We need the cover that closes the battery bay in the belly of a toy quadcopter, 100,000 a year. Toy rules ask for a tool to open it, but it should also stay shut by itself while the screw goes in.

Datum: centre of the craft, z from the floor, nose toward -y.
- Opening: 33 x 39, corner radius 2, flush at z 12; the rear wall's inner face is at y 19.5. The front wall has a notch for the hinge knuckle, 14.4 wide about x 0 and up to z 16.
- Hinge: 1.5 mm steel pin, with a straight knurl of 1.58 over its middle 6 mm, along x at y -19.6, z 11, in lugs from x 7.2 to 10 on both sides. The lugs stop the open door at 130°, touching it up to 3.2 from the pin.
- Latch window in the rear wall: 6.6 wide, z 13.5 to 16.1.
- Closed stops and a screw boss for a 1.4 mm screw at (-13.2, 16.2): faces at z 13.5.
- Cell: underside at z 14.5, y -17 to 14.4. Its front 4 mm is hard; the rest swells by up to 1 mm.
- Bay roof: z 22.5.

A finger may press the open door with 5 N. The cell gets warm.

Plate, hinge knuckle and spring latch are one ABS moulding, so there is no separate spring to buy or lose. The plate is 32.5 x 38.5 x 1.5 mm, 0.25 mm clear all round, and its inner face meets the stops at z 13.5.

The latch is a U of 1.3 mm wall and 10 mm width, standing behind the cell. Folding it gives two bending legs in the short height under the roof. Its barb reaches 0.5 mm past the wall's inner face. A 14 mm tab takes the fingernail, and its ends meet the plate after 1.1 mm, before the U is overbent.

Twelve slots let the bay breathe. They also make the weakest section of the plate: 5 N at the free edge gives 146 N·mm across 23.5 x 1.5 mm, or 17 MPa, which ABS bears.

Where the open door meets its stop, the plate is 0.8 mm thicker. That step ends under the hard end of the cell, so the pouch keeps its full room to swell. The knuckle's 1.485 mm bore grips the pin only lightly, and warm ABS eases that grip; what keeps the pin in place is its knurl, which bites in by 0.05 mm all round.

CAD program (CadQuery, mm):

```python
"""Battery door."""

import math
import cadquery as cq

WALL = 1
FINE_DRAFT = 0.6  # ribs and latch
PRESS = 0.015  # light, so that the ABS bears it for good
CLEAR_D = 1.6
BELLY_W, BELLY_L, BELLY_R, BELLY_Z = 35, 41, 3, 12
DOOR_T, DOOR_PLAY, GUSSET_L = 1.5, 0.25, 6.5
DOOR_TOP = BELLY_Z + DOOR_T
ROOT_W, ROOT_L, ROOT_T = 28, 4, 0.8  # the door is thicker where it meets its open stop, under the cell's protection board and short of its pouch
HINGE_Y = -19.6
HINGE_Z = 11
HINGE_D = 1.5
HINGE_L = 20
KNUCKLE_R, NOTCH_W, NOTCH_TOP, FLAP_W = 1.8, 14.4, 16, 7.4
KNUCKLE_L = NOTCH_W - 0.4 - 2 * DOOR_PLAY
LUG_R = 2
DOOR_SCREW_AT = (-13.2, 16.2)
LATCH_W, LATCH_T, LATCH_Y, LATCH_BACK, LATCH_BEND, LATCH_GAP, LATCH_TIP = 10, 1.3, 14.7, 19.2, 19.6, 1, 10.8
TAB_W, TAB_STROKE = 14, 1.1  # the tab's ears meet the door before the latch is overbent
BARB = 0.8
BARB_W = 6
BARB_Z = 13.9
BARB_H = 2
LATCH_TOP = LATCH_BEND + LATCH_GAP / 2 + LATCH_T
DOOR_VENT_X, DOOR_VENT_PITCH, DOOR_VENT_L, DOOR_VENT_W = 12.5, 4, 4.5, 1.4


def lean(height, angle=FINE_DRAFT):
    return abs(height) * math.tan(math.radians(angle))


def rib(x, y, length, width, root, tip, draft=FINE_DRAFT):
    """A drafted block that measures length by width at its tip."""
    more = 2 * lean(root - tip, draft)
    plane = cq.Plane(origin=(x, y, root), xDir=(1, 0, 0), normal=(0, 0, math.copysign(1, tip - root)))
    return cq.Workplane(plane).rect(length + more, width + more).extrude(abs(tip - root), taper=draft)


def latch_loop():
    """The room inside the door's U-shaped spring."""
    near = LATCH_Y + LATCH_T + lean(LATCH_BEND - DOOR_TOP)
    return (
        cq.Workplane("YZ")
        .moveTo(near, LATCH_BEND)
        .lineTo(LATCH_Y + LATCH_T, DOOR_TOP)
        .lineTo(LATCH_BACK - LATCH_T, DOOR_TOP)
        .lineTo(near + LATCH_GAP, LATCH_BEND)
        .threePointArc((near + LATCH_GAP / 2, LATCH_BEND + LATCH_GAP / 2), (near, LATCH_BEND))
        .close()
        .extrude(LATCH_W / 2 + 1, both=True)
    )


def knuckle_bore():
    """The pin's seat, with a lead-in at each end."""
    r, end, lead_in = (HINGE_D - PRESS) / 2, KNUCKLE_L / 2, 0.25
    return (
        cq.Workplane("XY", origin=(0, HINGE_Y, HINGE_Z))
        .polyline([(-end, 0), (-end, r + lead_in), (lead_in - end, r), (end - lead_in, r), (end, r + lead_in), (end, 0)])
        .close()
        .revolve(360, (0, 0, 0), (1, 0, 0))
    )


def door_latch():
    """The U-shaped spring with its barb and tab."""
    front = LATCH_Y + lean(LATCH_BEND - DOOR_TOP)
    back = front + 2 * LATCH_T + LATCH_GAP
    root, tip = LATCH_BACK - 0.45, LATCH_BACK + BARB
    barb = (
        cq.Workplane("YZ")
        .polyline([(root, BARB_Z), (tip, BARB_Z), (tip, BARB_Z + 0.3), (root, BARB_Z + BARB_H)])
        .close()
        .extrude(BARB_W / 2, both=True)
    )
    return (
        cq.Workplane("YZ")
        .moveTo(front, LATCH_BEND)
        .lineTo(LATCH_Y, DOOR_TOP)
        .lineTo(LATCH_BACK, DOOR_TOP)
        .lineTo(back, LATCH_BEND)
        .threePointArc(((front + back) / 2, LATCH_TOP), (front, LATCH_BEND))
        .close()
        .extrude(LATCH_W, both=True)
        .intersect(rib(0, LATCH_Y, LATCH_W - 0.2, 12, DOOR_TOP, LATCH_TOP + 1))
        .union(barb)
        .cut(latch_loop())
        .union(rib(0, LATCH_BACK - LATCH_T / 2, TAB_W, LATCH_T - 0.05, DOOR_TOP, LATCH_TIP))  # for the fingernail
    )


def door_blank():
    """The door before its hinge bore."""
    width, length = BELLY_W - 2 * (WALL + DOOR_PLAY), BELLY_L - 2 * (WALL + DOOR_PLAY)
    plate = (
        cq.Workplane("XY", origin=(0, 0, BELLY_Z))
        .rect(width, length)
        .extrude(DOOR_T)
        .edges("|Z")
        .fillet(BELLY_R - WALL - DOOR_PLAY)
        .moveTo(0, HINGE_Y)  # clear of the lugs
        .rect(HINGE_L + 0.4 + 2 * DOOR_PLAY, 2 * (LUG_R + 0.3))
        .cutBlind(DOOR_T)
        .moveTo(0, LATCH_Y + LATCH_T + 2)
        .rect(LATCH_W + 2, 4)
        .cutBlind(DOOR_T)
        .moveTo(0, LATCH_BACK - LATCH_T - TAB_STROKE + 2)
        .rect(TAB_W + 2, 4)
        .cutBlind(DOOR_T)
        .rarray(2 * DOOR_VENT_X, DOOR_VENT_PITCH, 2, 6)
        .slot2D(DOOR_VENT_L, DOOR_VENT_W)
        .cutBlind(DOOR_T)
        .moveTo(*DOOR_SCREW_AT)
        .circle(CLEAR_D / 2 + 0.1)
        .cutBlind(DOOR_T)
    )
    knuckle = (
        cq.Workplane("YZ")
        .moveTo(HINGE_Y - KNUCKLE_R, HINGE_Z)
        .threePointArc((HINGE_Y, HINGE_Z - KNUCKLE_R), (HINGE_Y + KNUCKLE_R, HINGE_Z))
        .lineTo(HINGE_Y + GUSSET_L, BELLY_Z)
        .lineTo(HINGE_Y + GUSSET_L, DOOR_TOP)
        .lineTo(HINGE_Y - KNUCKLE_R - 0.05, DOOR_TOP)
        .close()
        .extrude(KNUCKLE_L / 2, both=True)
    )
    return (
        plate.union(knuckle)
        .union(rib(0, -BELLY_L / 2 + WALL / 2, FLAP_W, WALL, DOOR_TOP, NOTCH_TOP - 0.4))
        .union(rib(0, HINGE_Y + LUG_R + 0.4 + ROOT_L / 2, ROOT_W, ROOT_L, DOOR_TOP, DOOR_TOP + ROOT_T))
        .union(rib(0, HINGE_Y + ROOT_L / 2, KNUCKLE_L - 0.2, ROOT_L, DOOR_TOP, DOOR_TOP + ROOT_T))
        .union(door_latch())
    )


result = door_blank().cut(knuckle_bore())
```
